This is the torso-side half of a robot's upper arm, one a year; depths run from the arm's seam toward the torso, and positions from the shoulder axis along the arm. At the shoulder an 8 mm shaft ends at 5.5 mm depth with an M4 thread and drives by a 2.5 x 16 mm cross pin at 22.5 mm, the torso has a 20.3 mm bearing from 15.5 to 25.5 mm with a gear's hub behind it at 25.8 mm, and its stop grooves, between radii of 12.7 and 22.3 mm, open at 11.3 mm and expect a 30° dog above and below the axis. At the elbow, 100 mm along, pass an 8 mm pin and a spring of 18 mm outside and 1.8 mm wire that pushes outward with 60 N; a 15 x 5 mm magnet faces the torso 22 mm along and 23 mm below, the outer half brings screws at (−24, 0), (43, ±16) and (68, 0), and the drive slips at 2 N m. Two limit switches on the torso are set to the arm's flanks, drawn tight round radii of 36 mm at the shoulder and 22 mm at the elbow, and are pressed by them at 4.9 mm depth.

The piece is bearing, coupling and shell in one, which suits powder printing in PA12: no split line limits the hub inside or out.

A 20 mm hub turns in the torso's bearing. A slot across its end takes the cross pin, so torque does not depend on the end screw. At 2 N m each end of the pin presses with 2 / (2 × 0.006) = 167 N on about 10 mm², or 17 MPa, which nylon bears. Six ribs carry that torque from the hub into a 2 mm shell, 36 mm in radius at the shoulder and 22 mm at the elbow.

Two dogs, 13 to 22 mm from the axis, meet the torso's stops. At the elbow a 13.6 mm post guides the spring from inside and carries the pin in an 8.2 mm bore. The magnet has a 15.2 mm pocket, 5 mm deep. Each screw boss ends in a 1.5 mm spigot that enters the outer half.

The model, in CadQuery:

```python
"""Upper arm inner.

x runs along the arm from the shoulder axis, y up and z outward from the seam, so a depth is -z.
CHEST_HALF, BULL_HUB_END, MAIN_SHAFT_ENDS and DOG_Z count from the torso's middle, which lies at z = -UPPER_Z.
"""

import math
import cadquery as cq


def polar(radius, angle, about=(0, 0)):
    return about[0] + radius * math.cos(math.radians(angle)), about[1] + radius * math.sin(math.radians(angle))


THIN = 2
PLAY, GLUE = 0.3, 0.2  # end float and running room of printed pieces; room for glue in a round seat
BIG_HEAD, BIG_PILOT = 5.5, 2.3
SEAT, SPIGOT = 3.5, 1.5  # a shell screw's head above the seam; its boss's locating spigot
DOG_RADII, DOG_WIDTH, DOG_ANGLE = (13, 22), 30, 90
CHEST_HALF = 34
BULL_HUB_END = 23.7
MAIN_SHAFT, MAIN_SHAFT_ENDS, DOG_Z, CROSS_PIN, HUB_D = 8, (-6, 44), 27, 2.5, 20
UPPER_L = 100
UPPER_Z, UPPER_HALF, SHOULDER_R, ELBOW_R, ARM_ROUND = 49.5, 11, 36, 22, 2.5
UPPER_SCREWS, MAGNET_AT = [(-24, 0), (43, 16), (43, -16), (68, 0)], (22, -23)  # the magnet works a reed switch in the torso's front, and is out of its reach when the arm is down
ELBOW_PIN = 8
SPRING_SEAT = -8.5
MAGNET = (15, 5)
COIL_WIRE, COIL_OUTER = 1.8, 18


def posts(d, spots, zs):
    """Round bosses or holes at these spots."""
    return (
        cq.Workplane("XY", origin=(0, 0, min(zs)))
        .pushPoints(spots)
        .circle(d / 2)
        .extrude(max(zs) - min(zs))
    )


def turned(profile):
    """A (radius, z) profile revolved about z."""
    return cq.Workplane("XZ").polyline(profile).close().revolve(360, (0, 0, 0), (0, 1, 0))


def bore(d, at, mouth, floor, lead=0.4):
    """A bore with a lead-in chamfer at its mouth."""
    way = math.copysign(1, floor - mouth)
    profile = [(0, mouth), (d / 2 + lead, mouth), (d / 2, mouth + way * lead), (d / 2, floor), (0, floor)]
    return turned(profile).translate((*at, 0))


def sector(radii, start, end, zs):
    """A piece of a ring between two angles."""
    inner, outer = radii
    middle = (start + end) / 2
    return (
        cq.Workplane("XY", origin=(0, 0, min(zs)))
        .moveTo(*polar(inner, start))
        .lineTo(*polar(outer, start))
        .threePointArc(polar(outer, middle), polar(outer, end))
        .lineTo(*polar(inner, end))
        .threePointArc(polar(inner, middle), polar(inner, start))
        .close()
        .extrude(max(zs) - min(zs))
    )


def arm_skin(inset):
    """The arm's outline below the seam, drawn tight round shoulder and elbow."""
    shoulder, tip = SHOULDER_R - inset, ELBOW_R - inset
    lean = math.degrees(math.acos((shoulder - tip) / UPPER_L))
    return (
        cq.Workplane("XY")
        .moveTo(*polar(shoulder, -lean))
        .lineTo(*polar(tip, -lean, elbow))
        .threePointArc((UPPER_L + tip, 0), polar(tip, lean, elbow))
        .lineTo(*polar(shoulder, lean))
        .threePointArc((-shoulder, 0), polar(shoulder, -lean))
        .close()
        .extrude(inset - UPPER_HALF)
        .faces("<Z")
        .edges()
        .fillet(ARM_ROUND - inset)
    )


elbow, chest, hub_end, dog = (UPPER_L, 0), CHEST_HALF + PLAY - UPPER_Z, BULL_HUB_END + 0.5 - UPPER_Z, DOG_Z - UPPER_Z
inside = THIN - UPPER_HALF

arm = arm_skin(0).cut(arm_skin(THIN))

# bosses that the screws bite into, ending in locating spigots
arm = arm.union(posts(BIG_HEAD + 1, UPPER_SCREWS, (1.5 - UPPER_HALF, 0)))
arm = arm.union(posts(BIG_HEAD, UPPER_SCREWS, (0, SPIGOT)))
for spot in UPPER_SCREWS:
    arm = arm.cut(bore(BIG_PILOT, spot, SPIGOT, SEAT - 9.5 - 1, lead=0.3))

# hub that turns in the torso, with a slot for the shaft's dog pin
arm = arm.union(turned([
    (0, hub_end), (HUB_D / 2 - 0.6, hub_end), (HUB_D / 2, hub_end + 0.6), (HUB_D / 2, chest),
    (14, chest), (14, inside), (8, inside), (8, -2), (0, -2),
]))
rib = (
    cq.Workplane("XY")
    .box(SHOULDER_R - 1.5 - 7, 1.6, -3 - inside, centered=(False, True, False))
    .translate((7, 0, inside))
)
for k in range(6):
    arm = arm.union(rib.rotate((0, 0, 0), (0, 0, 1), 30 + 60 * k))
arm = arm.cut(bore(MAIN_SHAFT + 0.15, (0, 0), hub_end, MAIN_SHAFT_ENDS[1] + 0.5 - UPPER_Z))
arm = arm.cut(posts(4.3, [(0, 0)], (hub_end, 0)))
slot = (
    cq.Workplane("XY", origin=(0, 0, hub_end))
    .rect(2 * 8.3, CROSS_PIN + 0.1)
    .extrude(dog + CROSS_PIN / 2 - hub_end)
)
arm = arm.cut(slot)

# the shoulder joint's two dogs
for middle in (DOG_ANGLE, DOG_ANGLE + 180):
    arm = arm.union(sector(DOG_RADII, middle - DOG_WIDTH / 2, middle + DOG_WIDTH / 2, (chest, -UPPER_HALF)))

arm = arm.union(posts(MAGNET[0] + 4, [MAGNET_AT], (inside, MAGNET[1] + 1.6 - UPPER_HALF)))
arm = arm.cut(bore(MAGNET[0] + GLUE, MAGNET_AT, -UPPER_HALF, MAGNET[1] - UPPER_HALF, lead=0.3))

arm = arm.union(posts(COIL_OUTER + 4, [elbow], (inside, SPRING_SEAT)))
arm = arm.union(posts(COIL_OUTER - 2 * COIL_WIRE - 0.8, [elbow], (SPRING_SEAT, 3)))
arm = arm.cut(bore(ELBOW_PIN + 0.2, elbow, 3, -UPPER_HALF))

result = arm
```
